- Sits on the motor shaft of a combat robot's drive and turns the first large gear.
- Large gear: 76 teeth, module 1.5, 20 degrees, with its axis 71.25 mm from the motor's.
- Datum: the 15 mm shoulder on the motor shaft. The shaft beyond it is 12 mm in diameter and 14.5 mm long, with a 4 x 4 x 12 key standing 1.5 mm proud. The large gear's teeth lie from 1 to 13 mm.
- A 16 mm washer and a screw in the shaft's end must clamp the pinion to the shoulder.
- The motor is changed in the pits with the pinion on it, through a 38 mm hole.
- Torque 2.3 N m rated, 9.2 N m peak, at 4,800 rpm, in grease.
- Two a year.

The centre distance fixes the teeth: 2 x 71.25 / 1.5 - 76 = 19. The tip diameter is then 31.5 mm, so the pinion passes through the 38 mm hole with the motor.

At peak torque the teeth carry 9.2 / 0.01425 = 650 N. Over the large gear's 12 mm face that is only about 120 MPa at the root. Wear matters more, because these are the fastest teeth in the drive, and each of them meshes four times as often as a tooth on the large gear. The pinion is hobbed from 16MnCr5 and case hardened.

It is 15 mm wide, so it overlaps the large gear by 1 mm at one side and 2 mm at the other. Small errors in position then cost no contact. It also stands 0.5 mm past the shaft's end, so the washer clamps the pinion.

The keyway is broached under a tooth. That leaves 4.3 mm of steel between the keyway's corners and the tooth roots. The bore is ground last.

The part in CadQuery (millimetres):

```python
"""Motor pinion. The motor shaft's shoulder lies at z = 49, and the shaft points to -z."""

from math import acos, cos, pi, radians, sin, tan
import cadquery as cq

MODULE, BACKLASH = 1.5, 0.1
MOTOR_TEETH = 19
PINION_Z = 34
PINION_W = 15
KEY_W, KEY_HUB_DEPTH = 4, 1.8  # DIN 6885 A
MOTOR_SHAFT = 12
LEAD_IN = 0.5


def teeth(count, z, width):
    """A 20 degree involute gear, with a tooth on +x."""
    pitch_r = MODULE * count / 2
    base, tip, root = pitch_r * cos(radians(20)), pitch_r + MODULE, pitch_r - 1.25 * MODULE
    involute = lambda r: tan(acos(base / r)) - acos(base / r)
    half = lambda r: (pi * MODULE / 2 - BACKLASH) / (2 * pitch_r) + involute(pitch_r) - involute(max(r, base))
    at = lambda r, a: (r * cos(a), r * sin(a))
    start, step = max(base, root), 2 * pi / count
    middle = (start + tip) / 2
    gear = cq.Workplane("XY", origin=(0, 0, z)).moveTo(*at(root, -half(root)))
    for a in (k * step for k in range(count)):
        if base > root:
            gear = gear.lineTo(*at(base, a - half(base)))
        gear = (
            gear.threePointArc(at(middle, a - half(middle)), at(tip, a - half(tip)))
            .threePointArc(at(tip, a), at(tip, a + half(tip)))
            .threePointArc(at(middle, a + half(middle)), at(start, a + half(start)))
        )
        if base > root:
            gear = gear.lineTo(*at(root, a + half(root)))
        gear = gear.threePointArc(at(root, a + step / 2), at(root, a + step - half(root)))
    return gear.close().extrude(width)


def keyed_bore(body, d, low, high):
    """Cuts a bore with lead-ins and its broached keyway, on +x."""
    r = d / 2
    bore = (
        cq.Workplane("XZ")
        .polyline([(0, low), (r + LEAD_IN, low), (r, low + LEAD_IN), (r, high - LEAD_IN), (r + LEAD_IN, high), (0, high)])
        .close()
        .revolve(360, (0, 0, 0), (0, 1, 0))
    )
    keyway = cq.Workplane("XY", origin=(0, 0, low)).box(
        r + KEY_HUB_DEPTH, KEY_W, high - low, centered=(False, True, False)
    )
    return body.cut(bore).cut(keyway)


pinion = teeth(MOTOR_TEETH, PINION_Z, PINION_W)
result = keyed_bore(pinion, MOTOR_SHAFT, PINION_Z, PINION_Z + PINION_W)
```
